Please design the glossy panel that people touch to command a robot vacuum cleaner. It closes the opening of a chromed rim on the crown, and hides the electronics.

Take the robot's centre as datum, nose toward -y. The opening is the front part of an ellipse centred at (0, -7), with half axes of 91.0 mm across and 78.5 mm lengthwise, cut off straight at y = -15.5. A ledge 4 mm wide runs round inside it and follows a sphere of 1,599 mm radius, centred at y = -30.7 and z = -1,517.8 (floor at z = 0). The rim's inner wall stands 1.7 mm above the ledge.

Three capacitive keys lie at x = -24.5, 0 and 24.5, y = -30. Under each, a conductive foam pad of 12 mm diameter presses lightly against the panel from below. Fingers must find the keys by eye and by feel. The surface is wiped often and should stay glossy. We need 50,000 a year.

Capacitive keys need a thin insulating cover without metal, and the look calls for gloss. Acrylic gives both straight from a polished cavity, and resists scratches better than polycarbonate.

The panel is 1.7 mm thick and follows the ledge's sphere on both faces. Its underside lies 0.1 mm above the ledge, which is the room of the adhesive film, and its face ends 0.1 mm above the rim's inner wall. A panel of 1.8 mm would stand 0.2 mm above that wall once the film is under it, a step where dirt gathers. Its outline has 0.2 mm of play all round. Adhesive film on the 4 mm ledge holds it, so no screw or clip shows.

Each key is marked by a ring, 16 mm outside and 13.6 mm inside, sunk 0.25 mm into the face. A finger can feel that, and a cloth still reaches its floor. The rings are part of the cavity, so there is no print to wear off. The underside is smooth, which lets the foam pads lie flat against it.

The model, in build123d:

```python
"""Touch panel."""

import math
from functools import cache
from build123d import *

DRAFT = 1.0
BODY_R = 165
SEAM = 41
CROWN = 82
DOME = [(1600, 4.7), (61.5, 37), (4, 89)]  # arcs from the crown outward: radius, slope at the end
PANEL_Y, PANEL_A, PANEL_B, RIM_W, PANEL_TILT = -7, 99.5, 87, 8.5, 1.1
KEY_Y, KEY_PITCH, KEY_D = -30, 24.5, 16


def discs(points, d):
    with BuildSketch() as sketch:
        with Locations(*points):
            Circle(d / 2)
    return sketch.sketch


def oblongs(points, width, length, r=0):
    with BuildSketch() as sketch:
        with Locations(*points):
            RectangleRounded(width, length, r) if r else Rectangle(width, length)
    return sketch.sketch


def between(x0, x1, y0, y1, r=0):
    return oblongs([((x0 + x1) / 2, (y0 + y1) / 2)], abs(x1 - x0), abs(y1 - y0), r)


def drafted(outline, z0, z1, draft=DRAFT):
    """The outline, true at z0, narrowing by the draft toward z1."""
    faces = [face if face.normal_at().Z > 0 else -face for face in outline.faces()]
    solids = extrude(faces, amount=abs(z1 - z0), taper=draft, mode=Mode.PRIVATE).solids()
    return [Pos(0, 0, z0) * (solid if solid.center().Z * (z1 - z0) > 0 else solid.mirror(Plane.XY)) for solid in solids]


def pad(outline, z0, z1, draft=DRAFT):
    add(drafted(outline, z0, z1, draft))


@cache
def dome(depth=0.0):
    """The body's domed shape, so far under its skin."""
    with BuildPart() as body:
        with BuildSketch(Plane.XZ):
            with BuildLine():
                point, slope = Vector(0, CROWN - depth), 0
                for radius, end in DOME:
                    point = JernArc(point, Vector(1, 0).rotate(Axis.Z, -slope), radius - depth, slope - end) @ 1
                    slope = end
                foot = (point.X + (point.Y - SEAM + 4) * math.tan(math.radians(90 - slope)), SEAM - 4)
                Polyline(point, foot, (0, SEAM - 4), (0, CROWN - depth))
            make_face()
        revolve(axis=Axis.Z)
    return body.part.rotate(Axis.Z, 90)


def tilted(shape):
    """Panel and rim rise a little toward the nose."""
    return shape.rotate(Axis((0, PANEL_Y, CROWN), (1, 0, 0)), -PANEL_TILT)


def layer(outline, top, bottom, shape=dome, level=SEAM):
    """What lies inside the outline between two depths under the skin."""
    with BuildPart() as body:
        pad(outline, level, CROWN + 10, 0)
        add(shape(top), mode=Mode.INTERSECT)
        add(shape(bottom), mode=Mode.SUBTRACT)
    return body.part


def crown(depth):
    return tilted(dome(depth))


def half_moon(inset):
    with BuildSketch() as sketch:
        with Locations((0, PANEL_Y)):
            Ellipse(PANEL_A - inset, PANEL_B - inset)
        add(between(-BODY_R, BODY_R, PANEL_Y - inset, BODY_R), mode=Mode.SUBTRACT)
    return sketch.sketch


with BuildPart() as panel:
    add(layer(half_moon(RIM_W + 0.2), -0.8, 0.9, crown))  # the ledge lies at 1.0: room for 0.1 mm of adhesive film
    keys = [(k * KEY_PITCH, KEY_Y) for k in (-1, 0, 1)]
    add([layer(discs([key], KEY_D) - discs([key], KEY_D - 2.4), -2, -0.55, crown) for key in keys], mode=Mode.SUBTRACT)

result = panel.part
```
